Four plastic light fibres, each 1 mm thick, are fed by four LEDs on a small circuit board. Something must hold each fibre's end square over its own LED.

- The LEDs stand in one row at 3.4 mm pitch.
- With their solder they need a clear space of 3.5 × 13.5 mm, 1.3 mm high.
- The fibres leave straight up and are cemented in.
- The part is fixed to the flat board round the LEDs, which is 22 × 21 mm and also carries other components, so keep it small.
- It rides on an aircraft that vibrates.
- Stray light should stay inside.
- 1,500 a year.

One small moulding in black PC-ABS does the job: it is opaque, light and bonds well to the board.

It is a block of 5.8 × 16 mm, 4 mm high. A room 1.4 mm high in its underside takes the LEDs. The wall left round it is 1.1 mm wide at the board; that is the bonding face, and it shuts the light in.

Four holes at 3.4 mm pitch run through the remaining 2.6 mm. This guides each fibre for more than twice its own thickness, so it stands upright while the cement sets. The holes are 1.25 mm wide, which leaves 0.125 mm round the fibre for cement.

Outside and room taper by 1° so that the block leaves the mould. The core forms the room and carries four pins for the holes, so nothing is drilled afterwards.

The model, in build123d:

```python
"""Fibre block. Holds the ends of the four fibres over their LEDs."""

from build123d import *

DRAFT = 1
FIBRE_PITCH = 3.4
FIBRE_HOLE = 1.25
BLOCK_SIZE, BLOCK_WALL, BLOCK_ROOM = (5.8, 16, 4), 1.1, 1.4

length, width, height = BLOCK_SIZE
with BuildPart() as block:
    with BuildSketch():
        RectangleRounded(length, width, 1)
    extrude(amount=height, taper=DRAFT)
    with BuildSketch():
        RectangleRounded(length - 2 * BLOCK_WALL, width - 2 * BLOCK_WALL, 0.4)
    extrude(amount=BLOCK_ROOM, taper=DRAFT, mode=Mode.SUBTRACT)
    with GridLocations(0, FIBRE_PITCH, 1, 4):
        Hole(FIBRE_HOLE / 2)

result = block.part
```
